- Floor and front wall of a hospital robot's cargo bay. Half a litre spilt must not reach the electronics below.
- Datum: the ground midway between the drive wheels; x rearward, z up.
- Side frames: inner faces at y = ±208, window openings from z = 510 up. M4 screws come through them at (x, z) = (190, 502), (-191, 540) and (-191, 750).
- Shutter tracks narrow the bay to y = ±196 behind x = 240.
- The rear frame's inner face is at x = 269.5, with its opening above z = 496. A separate threshold strip will be bonded on the floor there.
- Three bearers, tops at z = 491, 24 mm wide, with rear edges at x = -50, 105 and 258.
- A hood meets the front wall at z = 795.
- Load: 40 kg. Wiped daily with disinfectant.
- 100 a year.

Spills and disinfectant call for stainless steel and as few joints as possible. Floor, front wall and side rims are one folded sheet of 304, with only the two front corners welded. Edges against frames and tracks are sealed with silicone.

One millimetre is enough for a spread load, because the bearers do the carrying. The longest free span is 131 mm; 400 N spread over the floor bends it by about half a millimetre, at 30 MPa.

The rims rise 18 mm from the floor at z = 492 and end at the windows' lower edge. At the rear the floor narrows to pass between the tracks, and an 8 mm lip folds down inside the rear frame. The front wall stands at x = -178, runs 30 mm past the hood, and meets the floor in a 4 mm radius that a cloth can reach.

Six pressed-in nuts take the frame screws. The four at the front sit in legs folded forward, outside the tub.

The part in CadQuery (millimetres):

```python
"""Bay liner. A tub with the front wall. Its two corners are welded, and its edges sealed to frames and tracks with silicone; the beads are left out"""

import math
import cadquery as cq

T_DECK = 3
T_LINER = 1
CLINCH_HOLE = {3: 4.2, 4: 5.4, 5: 6.4}
SEAM = 0.5
X_REAR = 275
REVEAL = (300, 284)
REVEAL_AT = (-14, 652)
Y_FRAME = 208
X_BAY = -178
Z_FLOOR = 492
Z_TUB = REVEAL_AT[1] - REVEAL[1] / 2
HOOD_Z = (795, 924)
T_SURROUND = 1.5
X_SURROUND = X_REAR - 4
X_SILL = X_SURROUND - T_SURROUND
TRACK_T = 12
TRACK_INSET = 22
GROOVE_SET = 9
Y_TRACK = Y_FRAME - TRACK_T


def folded(corner, x_dir, normal, a, b, length, r=T_LINER):
    """A sheet metal angle with its outer corner at corner, extruded along normal.

    Leg a runs along x_dir and leg b square to it; r is the inside radius.
    """
    t = T_LINER
    c = r + t
    inner, outer = c - r * math.sqrt(0.5), c - c * math.sqrt(0.5)
    return (
        cq.Workplane(cq.Plane(corner, x_dir, normal))
        .moveTo(c, 0)
        .lineTo(a, 0)
        .lineTo(a, t)
        .lineTo(c, t)
        .threePointArc((inner, inner), (t, c))
        .lineTo(t, b)
        .lineTo(0, b)
        .lineTo(0, c)
        .threePointArc((outer, outer), (c, 0))
        .close()
        .extrude(length)
    )


X_TRACK = X_SURROUND - GROOVE_SET
Y_OUTER = Y_FRAME + T_DECK
LINER_SCREWS = [(190, Z_FLOOR + 10), (X_BAY - 13, 540), (X_BAY - 13, 750)]

y, leg, lip, top = Y_FRAME, 26, 8, HOOD_Z[0] + 30
wall, gate, end = y - T_LINER, Y_TRACK - SEAM, X_TRACK - TRACK_INSET - SEAM
r_front = 4
lap = 12
x_front, z_under = X_BAY - T_LINER, Z_FLOOR - T_LINER
y_flat = wall - T_LINER

# Floor and front wall
liner = folded(
    (x_front, y_flat, z_under), (1, 0, 0), (0, -1, 0),
    end - x_front, top - z_under, 2 * y_flat, r_front,
)

# Sill between the tracks, with its lip turned down
liner = liner.union(
    folded((X_SILL, gate, Z_FLOOR), (-1, 0, 0), (0, -1, 0), X_SILL - end, lip, 2 * gate)
)

# Side wall: the bend stops where the front bend begins, the flat runs on to the front wall
side = folded(
    (end, y, z_under), (0, -1, 0), (-1, 0, 0),
    lap, Z_TUB - z_under, end - X_BAY - r_front,
)
z_bend = Z_FLOOR + T_LINER
side = side.union(
    cq.Workplane("XY", origin=(X_BAY, wall, z_bend))
    .box(end - X_BAY, T_LINER, Z_TUB - z_bend, centered=False)
)

# Flange of the front wall
flange = folded(
    (X_BAY, y, Z_TUB + 2), (-1, 0, 0), (0, 0, 1),
    leg, lap, 770 - (Z_TUB + 2),
)

for part in (side, flange):
    liner = liner.union(part).union(part.mirror("XZ"))

# Screw holes through both sides
liner = liner.cut(
    cq.Workplane("XZ")
    .pushPoints(LINER_SCREWS)
    .circle(CLINCH_HOLE[4] / 2)
    .extrude(Y_OUTER, both=True)
)

result = liner
```
